A clear acrylic battery tube on an underwater vehicle needs an end fitting that seals it and carries a removable cap.

- Datum: the tube's end face. The tube is 88.9 outside and bored to 77.2 for 21 deep, with a short cone at the mouth.
- The cap is a flat disc, 88.9 across and 8 thick, held by six M3 x 14 screws on an 82 circle.
- Both joints hold 1 MPa of outside water pressure, and a vacuum test inside.
- Nothing may be screwed or glued to the acrylic.
- The fitting is taken off each time the battery is charged, without metal tools touching the tube.
- Leads and a pull strap need a passage at least 55 wide.
- Fresh water. Two ends a tube, two tubes a vehicle and two vehicles a year make eight fittings.

The tube may carry no fastener, so the flange plugs in. Two O-rings hold it by their grip, and outside pressure pushes it home. It is turned from 6061 tube, then slotted and tapped on the mill.

The spigot is 77.0 in the 77.2 bore and 20 long, with a tapered end. Its two grooves leave 1.85 for a 2.5 cord, a squeeze of 26%. The face ring under the cap has the same squeeze.

The 9 mm lip takes blind M3 threads 7 deep, which can't leak through. At depth the end load is 1 × π/4 × 88.9² = 6.2 kN, or about 5 MPa on the acrylic under the lip.

Three slots, 1.5 high, are cut into the lip between the screws. A plastic wedge goes in there to pry the flange off. The 60 bore passes leads and strap, and leaves 6.7 of metal under the grooves.

CAD program (CadQuery, mm):

```python
"""Side flange."""

import cadquery as cq

PITCH = {2: 0.4, 3: 0.5, 4: 0.7, 5: 0.8, 6: 1, 10: 1.5}
SIDE = {"od": 88.9, "id": 76.2, "seat": 77.2, "bore": 60, "circle": 82, "face": 67, "radial": 73}  # face, radial: bores of the O-rings
LIP, FLANGE_SPIGOT, FLANGE_PLAY, FLANGE_GROOVES = 9, 20, 0.2, (-6, -13)
CORD, GROOVE = 2.5, (3.3, 1.85)  # a squeeze of a quarter; its grip and the vacuum inside keep the flanges in
CAP_SCREWS = 6
CAP_THREAD = 7
PRY_SLOT, PRY_RUN, PRY_ANGLES = (6, 1.5), 6, (30, 150, 270)  # width and height of the slots in each lip that take a plastic wedge


def core_depth(d, depth):
    return depth + 2 * PITCH[d]


def holes(d, depth):
    """Cap screw holes that go down from the top of the lip."""
    return (
        cq.Workplane("XY", origin=(0, 0, LIP))
        .polarArray(SIDE["circle"] / 2, 0, 360, CAP_SCREWS)
        .circle(d / 2)
        .extrude(-depth)
    )


def tapped(body, d, depth):
    """Blind threads, with the core hole two pitches deeper."""
    return body.cut(holes(d, depth)).cut(holes(d - PITCH[d], core_depth(d, depth)))


def turned(points):
    """A turned piece from its (radius, z) outline."""
    return cq.Workplane("XZ").polyline(points).close().revolve(360, (0, 0), (0, 1))


def groove_edges(bore, cord, width):
    """Inner and outer radius of a face groove round an O-ring."""
    middle = (bore + cord) / 2
    return middle - width / 2, middle + width / 2


def face_groove(bore, cord, groove, z0):
    inner, outer = groove_edges(bore, cord, groove[0])
    return turned([(inner, z0), (outer, z0), (outer, z0 + groove[1]), (inner, z0 + groove[1])])


spigot, root = (SIDE["seat"] - FLANGE_PLAY) / 2, SIDE["seat"] / 2 - GROOVE[1]
grooves = [p for z in FLANGE_GROOVES for p in ((spigot, z + GROOVE[0] / 2), (root, z + GROOVE[0] / 2), (root, z - GROOVE[0] / 2),
                                               (spigot, z - GROOVE[0] / 2))]
part = turned([(SIDE["bore"] / 2, LIP), (SIDE["od"] / 2, LIP), (SIDE["od"] / 2, 0), (spigot, 0), *grooves,
               (spigot, 1.5 - FLANGE_SPIGOT), (spigot - 0.7, -FLANGE_SPIGOT), (SIDE["bore"] / 2, -FLANGE_SPIGOT)])
part = part.cut(face_groove(SIDE["face"], CORD, GROOVE, LIP - GROOVE[1]))
part = tapped(part, 3, CAP_THREAD)

pry_slots = (
    cq.Workplane("XY")
    .polarArray(SIDE["od"] / 2 - 1, PRY_ANGLES[0], 360, len(PRY_ANGLES))
    .slot2D(PRY_RUN + PRY_SLOT[0], PRY_SLOT[0], 90)
    .extrude(PRY_SLOT[1])
)

result = part.cut(pry_slots)
```
